Two upright cheeks, 20 mm apart inside, hold a quadcopter's camera above its front propeller. Distances run forward from the craft's centre, heights from the ground.

- Low beam: top at height 6.5; slot 6.9 x 1.7 mm at 26, in 1.5 mm plate; M1.4 x 4 screw from below, nut 3 mm across flats.
- High beam: a tongue 6.7 x 1.5 mm, 1.2 mm long, enters at 23.1, height 39.25; M1.4 screw.
- Circuit boards reach forward to 17.2.
- Propeller: axis at 62, diameter 76, blades at heights 21.5 to 26, nut and shaft up to 32.5. The cheek starts 10 mm beside the axis. The arms give on landing.
- Camera: M2 side screws at 42.3, height 45.6; they clamp it at any tilt up to 40 degrees.
- Cross spacer: M2 screw at 45.9, height 63.3.
- Antenna wire, 1.45 mm, gripped at 58.5, height 36.
- Radio must pass. Low price; 600 a year.

Between the boards at 17.2 mm and the blades there is room only for a thin leg. I run it from 18.5 to 21.7 mm. Its front edge is √(40.3² + 10²) = 41.5 mm from the propeller's axis, so it clears the blades by 3.5 mm. At 3.2 mm wide it is a weak place in a crash.

Below the blades the leg spreads into a foot that reaches 31.3 mm, with a tongue and a window for the nut. Above them it opens into the cage, whose upper horn takes the spacer and whose lower horn the antenna wire. The wire's hole is 1.4 mm, snug on its insulation.

The camera's screw runs in a short slanted slot and clamps by friction. Three more slots and three round holes pierce the cage.

The plate is 1.5 mm phenolic laminate, to suit the beam's slot; it is cheap and doesn't screen the antenna. Being flat, one routed outline serves both sides.

CAD program (CadQuery, mm):

```python
"""Camera cheek, lying flat: x runs forward from the craft's centre, y up from the ground."""

import cadquery as cq

PLATE = 1.5
LOW_Z = 5  # underside of the low beam; the craft stands on the ends of its braces
GAP = 32  # clear between the beams
LOW_TOP = LOW_Z + PLATE
HIGH_Z = LOW_TOP + GAP
M2_CLEAR = 2.2
SLOT_L, SLOT_W = 6.9, 1.7  # 0.2 of play each way
TONGUE_L, TONGUE_H = 6.7, 1.2  # 0.3 short of the far face, so that the washer seats on the plate
SCREW_WAY = 1.5
NUT_SEAT, NUT_ROOM, NUT_WAY = 0.8, 1.8, 2.96  # shoulder to nut, height and width of its window; the nut is pushed in, and stays
RELIEF = 0.55  # corner reliefs for the 1 mm cutter
DRILLED_RELIEF = 0.4  # beside the nut's seat and the tongue's root, where a cutter would take the bearing faces away
SEAT_W, ROOT_RELIEF_AT = 2.7, (0.37, 0.14)  # the flat under the nut, and a relief's centre from the tongue's root
HEAD_AT, FOOT_AT = 23.1, 26  # screws into the high beam and up through the low beam
LEG_BACK, LEG_FRONT = 18.5, 21.7  # 3.5 clear of the blade tips, for the arms' give on landing
LEG = [(18, 41.6, 0.8), (18, 38, 2), (LEG_BACK, 35.8, 3), (LEG_BACK, LOW_TOP, 0), (31.3, LOW_TOP, 0), (31.3, 7.6, 1), (LEG_FRONT, 16.4, 5)]
CAGE = [(LEG_FRONT, 29, 8), (29.5, 36.2, 6), (37.5, 36.6, 8), (50.4, 41.2, 2), (57.6, 32.3, 2.3), (61.8, 35.8, 2.3),
        (53, 46, 25), (48.6, 56, 20), (48.4, 65.9, 2.4), (43.2, 65.8, 2.4), (44.4, 52.6, 1.5), (33.3, 47.6, 1.2), (33, 44.8, 1), (27, 41.6, 5)]
CAGE_SPACER_AT, DIPOLE_AT, CAMERA_AT = (45.9, 63.3), (58.5, 36), (42.3, 45.6)
DIPOLE_HOLE = 1.4  # snug on the dipole's insulation
CHEEK_HOLES = [(36.1, 45.6, 2), (41.6, 48.4, 1.8), (46.9, 47.4, 1.4)]
CHEEK_SLOTS = [(*CAMERA_AT, 1.8), (37.4, 43, 1.6), (38.5, 40, 2.7), (44, 42.8, 2.7)]  # centre and travel; all slant alike
CHEEK_SLOT_W, CHEEK_SLANT = 2.1, 22


def rounded(corners):
    """A plate whose outline is a polygon of (x, y, radius) corners."""
    body = cq.Workplane("XY").polyline([c[:2] for c in corners]).close().extrude(PLATE)
    for x, y, radius in corners:
        if radius:
            body = body.edges(cq.selectors.NearestToPointSelector((x, y, PLATE / 2))).fillet(radius)
    return body


def slot():
    """The slot for a tongue, along x, with a relief in each corner."""
    x, y = SLOT_L / 2, SLOT_W / 2
    return (
        cq.Workplane("XY")
        .moveTo(-x, -y)
        .threePointArc((-x + RELIEF, -y - RELIEF), (-x + 2 * RELIEF, -y))
        .lineTo(x - 2 * RELIEF, -y)
        .threePointArc((x - RELIEF, -y - RELIEF), (x, -y))
        .lineTo(x, y)
        .threePointArc((x - RELIEF, y + RELIEF), (x - 2 * RELIEF, y))
        .lineTo(-x + 2 * RELIEF, y)
        .threePointArc((-x + RELIEF, y + RELIEF), (-x, y))
        .close()
        .extrude(PLATE)
    )


def tongue():
    """A tongue that stands toward -y from a shoulder on the x axis."""
    half = TONGUE_L / 2
    return rounded([(-half, 0, 0), (-half, -TONGUE_H, 0.3), (half, -TONGUE_H, 0.3), (half, 0, 0)])


def nut_window():
    """What is cut away at a tongue: the screw's way, the nut's window, and the reliefs."""
    half, low, top = NUT_WAY / 2, NUT_SEAT + DRILLED_RELIEF, NUT_SEAT + NUT_ROOM
    window = rounded([(-half, low, 0), (half, low, 0), (half, top, RELIEF), (-half, top, RELIEF)])
    seat = cq.Workplane("XY").moveTo(0, low).slot2D(SEAT_W + 2 * DRILLED_RELIEF, 2 * DRILLED_RELIEF).extrude(PLATE)
    roots = (
        cq.Workplane("XY")
        .pushPoints([(side * (TONGUE_L / 2 + ROOT_RELIEF_AT[0]), -ROOT_RELIEF_AT[1]) for side in (-1, 1)])
        .circle(DRILLED_RELIEF)
        .extrude(PLATE)
    )
    return cq.Workplane("XY").rect(SCREW_WAY, 2 * (TONGUE_H + 0.2)).extrude(PLATE).union(window).union(seat).union(roots)


def cheek_outline(top):
    """A cheek with its foot's tongue and the slot for the high beam."""
    foot = (FOOT_AT, LOW_TOP, 0)
    return (
        rounded(LEG + top)
        .union(tongue().translate(foot))
        .cut(nut_window().translate(foot))
        .cut(slot().translate((HEAD_AT, HIGH_Z + PLATE / 2, 0)))
    )


cheek = cheek_outline(CAGE)
for x, y, d in CHEEK_HOLES + [(*CAGE_SPACER_AT, M2_CLEAR), (*DIPOLE_AT, DIPOLE_HOLE)]:
    cheek = cheek.cut(cq.Workplane("XY").moveTo(x, y).circle(d / 2).extrude(PLATE))
for x, y, travel in CHEEK_SLOTS:
    cheek = cheek.cut(cq.Workplane("XY").moveTo(x, y).slot2D(travel + CHEEK_SLOT_W, CHEEK_SLOT_W, CHEEK_SLANT).extrude(PLATE))

result = cheek
```
